A toy's drive module needs a holder for three AAA cells (up to 10.5 × 44.5 mm), side by side and loaded from below. Datum: the middle cell's centre.

The module's floor has an opening 54.8 mm wide, from 22.0 mm in front to 26.7 mm behind. Its inner face lies 5.6 mm below the datum in the middle and 5.3 mm at the opening's sides, and the module's two halves close round the holder. Ribs stop it 7.7 mm up at both ends. Contact plates, 0.4 mm thick, 11.9 tall and 10 or 21.6 wide, stand with their backs 25.8 mm from the middle. Upright ribs near their edges are embossed 0.55 mm toward the cells. Plus domes rise 1.3 mm; minus springs, 5.5 mm across, push with up to 5.7 N. A reversed cell mustn't connect.

The 1.8 mm door has two 10 mm tabs at ±14 mm in front, and an M2 screw 22 mm behind for a 4 mm nut. A shelf in the module lies 3.5 mm up, over half of the nut. One 1.3 mm lead crosses the roof; motor and gears start 10.5 mm up there. 100,000 a year.

Cells and door come from below, contacts and nut from above. So I open the bay downward and the slots upward, and an ABS moulding needs no slides.

The bay is 47.2 × 34.4 mm, with thin saddles that keep the cells apart. Flanges 60 mm across rest above the floor's edge, so the closed module traps the tray without screws.

At each plus end the bay's wall has a gap only 4 mm wide, and the dome's top lies 0.5 mm behind it. A plus pip, at most 3.8 mm across, gets through; a minus end, at least 4.3 mm, can't. Springs get gaps of 6.2 mm. The contacts drop into slots 1 mm wide, where their embossed ribs keep them at the back.

Shelves in the front rim take the door's tabs, and a hexagonal pocket stops the nut from turning. The module's shelf keeps it from being pushed out. Three hooks on the roof, open to either side in turn, hold the lead down. They end 9.2 mm up, clear of the motor and gears.

The model, in FreeCAD:

```python
"""Cell tray. About the middle cell. It is trapped between the shells, on its flanges. The ledges for the door's tabs are shelves in its broad front rim."""

import math
import FreeCAD as App
import Part
from FreeCAD import Vector

PITCH = 14
FIT = 0.2  # between mouldings that only locate each other
RIB = 1.1
DRAFT = 1
SIDES = (1, -1)
BOX_DRAFT = 0.6
CELL_D = 10.3
CELL_PITCH = 11.6
CELLS = [(-CELL_PITCH, 1), (0, -1), (CELL_PITCH, 1)]  # y, and the side of the plus pole
BAY_X, BAY_Y, BAY_TOP = 23.6, 17.2, 5.4
SADDLE_X, SADDLE_Z = (-12, 12), 1.5
TRAY_WALL, TRAY_X, TRAY_FRONT, TRAY_REAR = 1.3, 27.2, -21.9, 26.6
TRAY_RIM, TRAY_TOP, TRAY_FLANGE_X = -5.3, 7.6, 30
WAY_FOOT, WAY_LEAN = 24.6, 6.5  # each gap in the bay's end walls is drafted upward and downward from a plane that leans so
DOOR_T = 1.8
DOOR_SCREW_Y = 22
DOOR_TABS, DOOR_TAB_W, DOOR_TAB_T, DOOR_TAB_Y = (-14, 14), 10, 1.6, (-20.2, -16.2)
CUP_T, NUT_AF, NUT_SEAT, NUT_BOSS = 1.2, 4, 5.8, 8.6
CONTACT_X, CONTACT_T, CONTACT_W, CONTACT_LOW, CONTACT_SLOT = 25.8, 0.4, 10, -4.3, 1
PIP_WAY = 4  # IEC R03: the plus pip, 3.8 across and 0.8 high at the worst, gets to the dome; a minus end, 4.3 or more across, can't
COIL_FREE = 9.5
COIL_WAY = 6.2
HOOKS, HOOK_Y, HOOK_W, HOOK_GAP = [(-9, 1), (0, -1), (9, 1)], -5.8, 3, 1.5  # on the tray's roof: x, and the side of the post
ROOF = BAY_TOP + TRAY_WALL
COIL_X = CONTACT_X - CONTACT_T


def turned(profile):
    """A body of revolution about z from (r, z) corners that start and end next to the axis."""
    corners = [(0, profile[0][1]), *profile, (0, profile[-1][1])]
    points = [Vector(r, 0, z) for r, z in corners]
    face = Part.Face(Part.makePolygon(points + points[:1]))
    return face.revolve(Vector(0, 0, 0), Vector(0, 0, 1), 360)


def slab(x, y, z, taper=0):
    """A block between those limits; with a taper it narrows from the first z to the second."""
    (x0, x1), (y0, y1) = sorted(x), sorted(y)
    inset = abs(z[1] - z[0]) * math.tan(math.radians(taper))
    low, high = (0, inset) if z[0] < z[1] else (inset, 0)
    # a wedge narrows along its y, so it is drawn lying down and then stood up
    wedge = Part.makeWedge(
        x0 + low, min(z), -y1 + low, -y1 + high, x0 + high,
        x1 - low, max(z), -y0 - low, -y0 - high, x1 - high,
    )
    return wedge.rotated(Vector(0, 0, 0), Vector(1, 0, 0), 90)


def contact_places(side):
    """The middles of the bridge contact and of the end contact at that end of the tray, with their widths."""
    return [(-side * CELL_PITCH / 2, CONTACT_W + CELL_PITCH), (side * CELL_PITCH, CONTACT_W)]


def door_tabs(play):
    return [(x - DOOR_TAB_W / 2 - play, x + DOOR_TAB_W / 2 + play) for x in DOOR_TABS]


def cell_ways(z, taper):
    """The gaps in the bay's end walls: a narrow one between two shoulders at each plus pole, and a wide one for each spring."""
    return [
        slab((side * (BAY_X - 1), side * (CONTACT_X - CONTACT_SLOT / 2)), (y - width / 2, y + width / 2), z, taper)
        for y, plus in CELLS for side, width in ((plus, PIP_WAY), (-plus, COIL_WAY))
    ]


def beyond_lean():
    """What lies outside the leaning planes in the bay's end walls."""
    head = WAY_FOOT - (PITCH - CONTACT_LOW) * math.tan(math.radians(WAY_LEAN))
    corners = [(WAY_FOOT, CONTACT_LOW), (TRAY_X, CONTACT_LOW), (TRAY_X, PITCH), (head, PITCH)]
    points = [Vector(x, -TRAY_REAR, z) for x, z in corners]
    beyond = Part.Face(Part.makePolygon(points + points[:1])).extrude(Vector(0, 2 * TRAY_REAR, 0))
    return beyond.fuse(beyond.mirror(Vector(0, 0, 0), Vector(1, 0, 0)))


def tray_slots():
    """What opens upward: the contacts' slots, the ways for their domes and springs, the door tabs' pockets and the nut's."""
    slots = Part.makeCompound(cell_ways((CONTACT_LOW, TRAY_TOP + 1), -0.5)).common(beyond_lean())
    for side in SIDES:
        slots = slots.fuse([slab((side * (CONTACT_X - CONTACT_SLOT), side * CONTACT_X), (y - (width + FIT) / 2, y + (width + FIT) / 2), (CONTACT_LOW, TRAY_TOP + 1), -0.5) for y, width in contact_places(side)])
    slots = slots.fuse([slab((-plus * (COIL_X - COIL_FREE - 0.3), -plus * (BAY_X + 0.2)), (y - COIL_WAY / 2, y + COIL_WAY / 2), (BAY_TOP, TRAY_TOP + 1)) for y, plus in CELLS])
    slots = slots.fuse([slab(span, (DOOR_TAB_Y[0] - FIT, -BAY_Y - TRAY_WALL), (TRAY_RIM - FIT, TRAY_RIM + 2.5)) for span in door_tabs(0.3)])
    corner = (NUT_AF / 2 + 0.04) / math.cos(math.radians(30))  # holds an ISO 4032 M2 nut against turning
    points = [
        Vector(corner * math.cos(math.radians(a)), DOOR_SCREW_Y + corner * math.sin(math.radians(a)), TRAY_RIM + NUT_SEAT)
        for a in range(0, 360, 60)
    ]
    nut = Part.Face(Part.makePolygon(points + points[:1])).extrude(Vector(0, 0, NUT_BOSS - NUT_SEAT))
    return slots.fuse(nut).removeSplitter()


def tray_room():
    """What opens downward: the door's recess, the cells' bay with its saddles, the screw's way, and the room under each hook."""
    floor, inner = TRAY_RIM - DOOR_T, TRAY_X - TRAY_WALL
    saddles = Part.makeCompound([slab((x - RIB / 2, x + RIB / 2), (-BAY_Y - 0.5, BAY_Y + 0.5), (SADDLE_Z, BAY_TOP + 1), -DRAFT) for x in SADDLE_X])
    saddles = saddles.cut([Part.makeCylinder(CELL_D / 2 + 0.15, 2 * BAY_X, Vector(-BAY_X, y, 0), Vector(1, 0, 0)) for y, plus in CELLS])

    room = slab((-BAY_X, BAY_X), (-BAY_Y, BAY_Y), (TRAY_RIM, BAY_TOP), BOX_DRAFT)
    room = room.makeFillet(TRAY_WALL / 2, [e for e in room.Edges if e.CenterOfMass.z > TRAY_RIM + 1])
    room = room.cut(saddles)
    room = room.fuse(cell_ways((BAY_TOP, CONTACT_LOW), -0.5))
    room = room.cut(beyond_lean())
    room = room.fuse(slab((-inner, inner), (-BAY_Y - TRAY_WALL, TRAY_REAR - TRAY_WALL), (floor, TRAY_RIM)))
    room = room.fuse([slab(span, (-BAY_Y - TRAY_WALL, -BAY_Y + 1), (TRAY_RIM, TRAY_RIM + DOOR_TAB_T + 0.6)) for span in door_tabs(0.3)])
    room = room.fuse(cell_ways((CONTACT_LOW, TRAY_RIM), -20))  # lead-ins
    room = room.fuse([slab((x - HOOK_W / 2 - 0.1, x + HOOK_W / 2 + 0.1), (HOOK_Y - way * (HOOK_GAP / 2 + 0.1), HOOK_Y + way * HOOK_GAP / 2), (BAY_TOP, ROOF + HOOK_GAP)) for x, way in HOOKS])
    screw_way = turned([(3.6, 0), (3.55, CUP_T), (2.2, CUP_T), (2.15, NUT_SEAT - 1.9), (1.2, NUT_SEAT - 1.2), (1.2, NUT_SEAT)])
    room = room.fuse(screw_way.translated(Vector(0, DOOR_SCREW_Y, TRAY_RIM)))
    return room.removeSplitter()


side = BAY_Y + TRAY_WALL
tray = slab((-TRAY_X, TRAY_X), (TRAY_FRONT, TRAY_REAR), (TRAY_RIM - DOOR_T, TRAY_RIM + TRAY_WALL))
tray = tray.fuse(slab((-TRAY_FLANGE_X, TRAY_FLANGE_X), (-BAY_Y, BAY_Y), (TRAY_RIM, TRAY_RIM + TRAY_WALL)))
tray = tray.fuse(slab((-TRAY_X, TRAY_X), (-side, side), (TRAY_RIM, TRAY_TOP), BOX_DRAFT)).removeSplitter()
tray = tray.cut(slab((-BAY_X + 1, BAY_X - 1), (-side - 1, side + 1), (ROOF, TRAY_TOP + 1)))
boss = turned([(4.6, 0), (4.55, 2 * CUP_T), (3.6, 2 * CUP_T), (3.5, NUT_BOSS)])
tray = tray.fuse(boss.translated(Vector(0, DOOR_SCREW_Y, TRAY_RIM)))
# three hooks, open to either side in turn, keep the black lead down where it passes under the gears
tray = tray.fuse([slab((x - HOOK_W / 2, x + HOOK_W / 2), (HOOK_Y - way * HOOK_GAP / 2, HOOK_Y + way * (HOOK_GAP / 2 + RIB)), (ROOF, ROOF + HOOK_GAP + 1)) for x, way in HOOKS]).removeSplitter()
tray = tray.cut(tray_room())
tray = tray.cut(tray_slots())

result = tray.removeSplitter()
Part.show(result)
```
